- Job: hold the front bearing pair of a 50,000 rpm motor spindle in its barrel. It is put over the shaft's nose before the shaft goes in.
- Datum: the barrel's seating face, at the bottom of a recess 57 across and 7 deep. Behind it the barrel has a 43 bore, 26 long.
- Bearings: 32 outside, a stack of 22 from 1 ahead of the datum to 21 behind. Their outer rings need a rear shoulder of 27.5 bore.
- A front cap presses 5 ahead of the datum, and its 31.96 spigot clamps the rings. An O-ring of 40 x 1.5 seals this joint.
- The shaft is 22 across behind the bearings. The motor's winding starts 26.5 behind the datum.
- On a 50 circle: six M4 cap screws pass through from 30 degrees, three M2.5 screws hold this part from 60 degrees, and a 2.5 dowel sits at 0.
- Sealing air must pass from motor to cap without blowing through the bearings.
- Loads: 213 N radial, 272 N rearward. 500 a year.

Bearing position is everything here, so the 32.006 seat with its shoulder, and the 42.99 pilot with the flange's seating face, are ground in one holding, true to each other within 0.008 mm. The pilot then has 0.002 to 0.018 mm of play in the barrel. Relief grooves in both corners let the wheel run out.

The material is stainless 430, turned and drilled. It matches the bearings' growth closely and leads their heat to the barrel.

The wall between seat and pilot is 5.5 mm. That is enough for six 2.5 mm holes at 18.4 mm radius, which take the sealing air round the bearings and leave 0.9 mm at the thinnest place. Behind the shoulder the bore closes to 22.4 mm, only 0.2 mm off the shaft, so the air prefers the holes.

The 5 mm flange has counterbores that sink the M2.5 heads below the cap's face. A recess at the front takes the cap's O-ring, and a groove in the pilot takes a thin one.

The model, in CadQuery:

```python
"""Front carrier. z = 0 is the flange's front face, 5 ahead of the barrel's seating face, and z points to the rear.

Sizes ending in _X are stations that count from 7 ahead of z = 0.
"""

import math
import cadquery as cq

EDGE = 0.3  # broken edge
LEAD = 0.5  # lead-in of seats and spigots
CLOSE, SEAT_PLAY = 0.01, 0.006  # play between faces that are ground to match, and round a bearing's outer ring
DOWEL_HOLE = 2.8
CORD, THIN_CORD = 1.5, 1  # O-ring cords
SEAL_DEPTH = {CORD: 1.15, THIN_CORD: 0.75}
SEAL_WIDTH = {CORD: 2, THIN_CORD: 1.5}
CLEARANCE = {2.5: 2.9, 3: 3.4, 4: 4.5}
FRONT_OD = 32
FRONT_W = 9
FRONT_SEAT_D = FRONT_OD + SEAT_PLAY
FRONT_SPACER = 4
FRONT_ABUT_D = 27.5
FRONT_BEARING_X = 11
FRONT_SHOULDER_X = FRONT_BEARING_X + 2 * FRONT_W + FRONT_SPACER
FRONT_SCREWS, FRONT_SCREW_R, FRONT_SCREW_TURN = 6, 25, 30
FRONT_SCREW_D = 4
FLANGE_D, CARRIER_X = 57, 7  # recess for cap and carrier
AIR_WAYS = 6
CARRIER_D, CARRIER_L, CARRIER_FLANGE = 43, 30, 5
CARRIER_SCREWS = 3
CARRIER_SCREW_TURN = 60
CARRIER_SCREW_D = 2.5
CARRIER_SINK_D, CARRIER_SINK = 5, 2.7
BYPASS_D, BYPASS_R = 2.5, 18.4  # sealing air goes round the bearings
SHAFT_COLLAR_D = 22
CARRIER_THROAT_D = SHAFT_COLLAR_D + 0.4  # keeps that air from blowing through them
CARRIER_SEAT = FRONT_SHOULDER_X - CARRIER_X
CARRIER_OUTSIDE = [(FLANGE_D - 0.2, 0, EDGE), (FLANGE_D - 0.2, CARRIER_FLANGE, LEAD), (CARRIER_D - CLOSE, CARRIER_FLANGE), (CARRIER_D - CLOSE, CARRIER_L, LEAD)]
CARRIER_INSIDE = [(CARRIER_D, 0), (CARRIER_D, SEAL_DEPTH[CORD]), (FRONT_SEAT_D, SEAL_DEPTH[CORD], 0.4), (FRONT_SEAT_D, CARRIER_SEAT),
                  (FRONT_ABUT_D, CARRIER_SEAT, EDGE), (FRONT_ABUT_D, CARRIER_SEAT + 1), (CARRIER_THROAT_D, CARRIER_SEAT + 1, 0.2), (CARRIER_THROAT_D, CARRIER_L, LEAD)]
CARRIER_SEAL = (CARRIER_D - 2 * SEAL_DEPTH[THIN_CORD], 9, SEAL_WIDTH[THIN_CORD])
CARRIER_RELIEF = (CARRIER_D - 0.6, CARRIER_FLANGE, 1.5)
CARRIER_SEAT_RELIEF = (FRONT_OD + 0.5, CARRIER_SEAT - 1.5, 1.5)


def polar(radius, angle):
    return radius * math.cos(math.radians(angle)), radius * math.sin(math.radians(angle))


def ring_of(radius, count, start=0):
    return [polar(radius, start + 360 * k / count) for k in range(count)]


FRONT_SCREW_AT = ring_of(FRONT_SCREW_R, FRONT_SCREWS, FRONT_SCREW_TURN)
CARRIER_SCREW_AT = ring_of(FRONT_SCREW_R, CARRIER_SCREWS, CARRIER_SCREW_TURN)
FRONT_DOWEL_AT = (FRONT_SCREW_R, 0)
BYPASS_AT = ring_of(BYPASS_R, AIR_WAYS)


def chamfered(corners, side):
    """The points (radius, z) of an outline with its chamfers cut; side is 1 outside and -1 in a bore."""
    points = [(c[0] / 2, c[1]) for c in corners]
    around = [(points[0][0] - side, points[0][1]), *points, (points[-1][0] - side, points[-1][1])]
    out = []
    for before, here, after, corner in zip(around, points, around[2:], corners):
        if len(corner) < 3:
            out.append(here)
            continue
        for other in (before, after):
            share = corner[2] / math.dist(here, other)
            out.append((here[0] + (other[0] - here[0]) * share, here[1] + (other[1] - here[1]) * share))
    return out


def round_piece(outside, inside):
    """A round piece about z, from the corners of its outside and its bore."""
    section = chamfered(outside, 1) + chamfered(inside, -1)[::-1]
    return cq.Workplane("XZ").polyline(section).close().revolve(360, (0, 0, 0), (0, 1, 0))


def groove(bottom, z, width, reach):
    """The ring to cut for a groove that is open toward the diameter reach."""
    return (
        cq.Workplane("XZ")
        .moveTo(min(bottom, reach) / 2, z)
        .rect(abs(reach - bottom) / 2, width, centered=False)
        .revolve(360, (0, 0, 0), (0, 1, 0))
    )


# looks to the front; its y is reversed, which the hole rings allow as they are symmetric about x
FRONT_FACE = cq.Plane(origin=(0, 0, 0), xDir=(1, 0, 0), normal=(0, 0, -1))

carrier = (
    round_piece(CARRIER_OUTSIDE, CARRIER_INSIDE)
    .cut(groove(*CARRIER_SEAL, CARRIER_D))
    .cut(groove(*CARRIER_RELIEF, CARRIER_D))
    .cut(groove(*CARRIER_SEAT_RELIEF, FRONT_OD))
    .copyWorkplane(cq.Workplane(FRONT_FACE))
    .pushPoints(CARRIER_SCREW_AT)
    .cboreHole(CLEARANCE[CARRIER_SCREW_D], CARRIER_SINK_D, CARRIER_SINK)
    .pushPoints(FRONT_SCREW_AT)
    .hole(CLEARANCE[FRONT_SCREW_D])
    .pushPoints([FRONT_DOWEL_AT])
    .hole(DOWEL_HOLE)
    .pushPoints(BYPASS_AT)
    .hole(BYPASS_D)
)

result = carrier
```
